To make a drawing toy shake, something on its motor's 2 mm shaft must run out of balance and give about 5 N at 5,500 rpm. The shaft points up and stands 9.5 mm out of the motor's front face; a fixed roof lies 1.8 mm above that face, and a guard leaves free a space of 18 mm radius about the shaft, up to 12 mm above the face. A child presses the part on by hand and pulls it off again to move the motor, yet it must not slip at the stall torque of 2.3 N·mm; 100,000 a year are needed at a toy's price.

At 576 rad/s, 5 N needs 5 / 576² = 15 g·mm. The free space is wide enough to get this from plastic: a 20.6 mm disc, 6.5 mm thick, with its bore 7 mm off centre, weighs 2.1 g and sweeps a 17.3 mm radius. Metal would be smaller but would add cost.

Acetal is dense for a plain plastic and springy enough for repeated pressing. A solid disc would sink as it cools, so it is cored from below to 2.8 mm walls, with a hub round the bore.

The bore is 2.2 mm, with three narrow ribs that leave 1.9 mm for the shaft. Ribs crush where a full press fit would need a tight bore size and more force than a child has. The first 2 mm are plain and guide the shaft. The bore is 5 mm deep, so the shaft's end sets the height: 4.5 mm above the motor, 2.7 mm above the roof.

The model, in CadQuery:

```python
"""Weight. A disc on z = 0 whose bore, at the origin, lies off its centre.
On the shaft, z = 0 is 4.5 mm above the motor's front face. TOWER_H, MOTOR_Z and WEIGHT_Z are heights above the toy's plate, whose top lies 11.5 mm below that face."""

import cadquery as cq

DRAFT = 0.6
LEAD_IN = 0.3
TOWER_H = 13.3
TOWER_WALL = 1.8
MOTOR_Z = TOWER_H - TOWER_WALL  # the motor's front face, which bears on the underside of the fixed roof
SHAFT_OUT = 9.5
WEIGHT_D = 20.6
WEIGHT_T = 6.5
WEIGHT_OFFSET = 7
WEIGHT_Z = 16
WEIGHT_WALL = 2.8
WEIGHT_FOOT_R = 0.4
WEIGHT_BORE, WEIGHT_GUIDE_L = 2.2, 2
WEIGHT_GRIP, WEIGHT_RIB_ROOT = 1.9, 0.25  # three crush ribs, which go on and off the shaft with about 25 N

weight = (
    cq.Workplane("XY")
    .center(WEIGHT_OFFSET, 0)
    .circle(WEIGHT_D / 2)
    .extrude(WEIGHT_T, taper=DRAFT)
    .edges(">Z")
    .fillet(1)
    .edges("<Z")
    .fillet(WEIGHT_FOOT_R)
)

# Cored from below round a hub
core_r, core_h, hub_r = WEIGHT_D / 2 - WEIGHT_WALL, WEIGHT_T - WEIGHT_WALL, WEIGHT_WALL
hub = cq.Workplane("XY").circle(hub_r).extrude(core_h, taper=-1)
core = cq.Workplane("XY").center(WEIGHT_OFFSET, 0).circle(core_r).extrude(core_h, taper=1)
weight = weight.cut(core.cut(hub))

# The bore is plain at its mouth, to guide the shaft on to the ribs; the shaft's end stops on its floor
bore_r, grip_r = WEIGHT_BORE / 2, WEIGHT_GRIP / 2
bore_h = MOTOR_Z + SHAFT_OUT - WEIGHT_Z
rib = (
    cq.Workplane("XY")
    .polyline([(0, 0), (2 * bore_r, -WEIGHT_RIB_ROOT), (2 * bore_r, WEIGHT_RIB_ROOT)])
    .close()
    .extrude(bore_h)
    .cut(cq.Workplane("XY").circle(grip_r).extrude(bore_h))
)
bore = cq.Workplane("XY").circle(bore_r).extrude(bore_h)
for angle in (0, 120, 240):
    bore = bore.cut(rib.rotate((0, 0, 0), (0, 0, 1), angle))
guide = (
    cq.Workplane("XZ")
    .polyline(
        [
            (0, 0),
            (bore_r + LEAD_IN, 0),
            (bore_r, LEAD_IN),
            (bore_r, WEIGHT_GUIDE_L),
            (bore_r - LEAD_IN, WEIGHT_GUIDE_L + 3 * LEAD_IN),
            (0, WEIGHT_GUIDE_L + 3 * LEAD_IN),
        ]
    )
    .close()
    .revolve(360, (0, 0), (0, 1))
)
weight = weight.cut(bore).cut(guide)

result = weight
```
